A cell washer's head rides up and down on four rods. On each side of the machine a shelf guides two of them and holds one lift motor. Left and right are mirror images. 400 are needed a year.

Datum: centreline of the 8 mm thick side frame that the shelf stands on (X outward), and the midpoint between the rods (Y to the rear).

- Rod bushings at (11, ±66): body 12 mm, flange screws 10 mm either side in X. The rods may stand 0.1 mm off, and the bushings must follow them.
- Motor hanging below at (26, 0): pilot 10 mm, ears at Y ±24.75. It loads the shelf downward with up to 70 N.
- A hood post stands on top, with M4 threads at (13, -86) and (31, -86).
- Casing inside: X 50.8, Y -102.8, corner radius 28.8. A wall stands at Y 115.
- The position on the frame must repeat after removal.

The shelf overhangs its frame, so the joint matters more than the plate. The motor pulls 22 mm outside the frame's face, and the screws sit 4 mm inside it: 70 x 22 / 4 = 385 N, shared by four M4. Two 4 mm dowel holes make the position repeat.

I mill it from 8 mm aluminium 6061, which gives the M3 threads for bushings and motor their full depth, and anodise it. The bushing holes are 12.3 mm, so a bushing can shift 0.15 mm to find its rod before it is tightened. The motor's pilot gets a close 10.1 mm hole.

All holes go right through, and the reamed ones are chamfered on both faces. Turned over, the same piece therefore serves the other side, and the shop makes one part instead of two. The outer front corner has a 26 mm radius to follow the casing.

The model, in CadQuery:

```python
"""Shelf."""

import cadquery as cq

CLEAR = {2: 2.2, 3: 3.4, 4: 4.5}
LEAD_IN = 0.4
SIDE = 131
FRONT = -151
CORNER = 30
PLATE_T = 8
TRAVEL, PLATE_Y = 185, -232
HEAD_Y = PLATE_Y + TRAVEL
FRAME_X = 79
SHELF_SCREWS = (-95, -47, 1, 38)
SHELF_DOWELS = (-75, -19)
POST_Y = -133
POST_SCREWS = (92, 110)
GUIDE_X = 90
GUIDE_Y = 66
BUSH_D = 12
BUSH_HOLE = 10
CAN_EAR = 24.75
CAN_PILOT = 10
LIFT_X = 105


def make_shelf():
    """The right one; turned over it is the left.
    X and Y run from the machine's centre: the side frame's centreline is at X 79, the midpoint between the rods at Y -47. Z 0 is the underside."""
    guides = [(GUIDE_X, HEAD_Y + s * GUIDE_Y) for s in (1, -1)]
    bush_screws = [(x + k * BUSH_HOLE, y) for x, y in guides for k in (1, -1)]
    can_screws = [(LIFT_X, HEAD_Y + k * CAN_EAR) for k in (1, -1)]
    frame_screws = [(FRAME_X, y) for y in SHELF_SCREWS]
    post_screws = [(x, POST_Y) for x in POST_SCREWS]
    x0, x1 = FRAME_X - PLATE_T / 2, SIDE - 4
    y0, y1 = FRONT + 4, 45

    # reamed seats, led in from both faces
    plate = (
        cq.Workplane("XY", origin=(x0, y0, 0))
        .box(x1 - x0, y1 - y0, PLATE_T, centered=False)
        .faces(">Z")
        .workplane(origin=(0, 0, 0))
        .pushPoints(guides)
        .hole(BUSH_D + 0.3)  # the bushings find their rods before they are tightened
        .pushPoints([(LIFT_X, HEAD_Y)])
        .hole(CAN_PILOT + 0.1)
        .pushPoints([(FRAME_X, y) for y in SHELF_DOWELS])
        .hole(4.02)
        .faces("|Z")
        .edges("%CIRCLE")
        .chamfer(LEAD_IN)
    )

    # outer corners
    plate = plate.edges("|Z and >X and <Y").fillet(CORNER - 4)
    plate = plate.edges("|Z and >X and >Y").fillet(5)

    # screw holes
    return (
        plate.faces(">Z")
        .workplane(origin=(0, 0, 0))
        .pushPoints(frame_screws + post_screws)
        .hole(CLEAR[4])
        .pushPoints(bush_screws + can_screws)
        .hole(3)
    )


result = make_shelf()
```
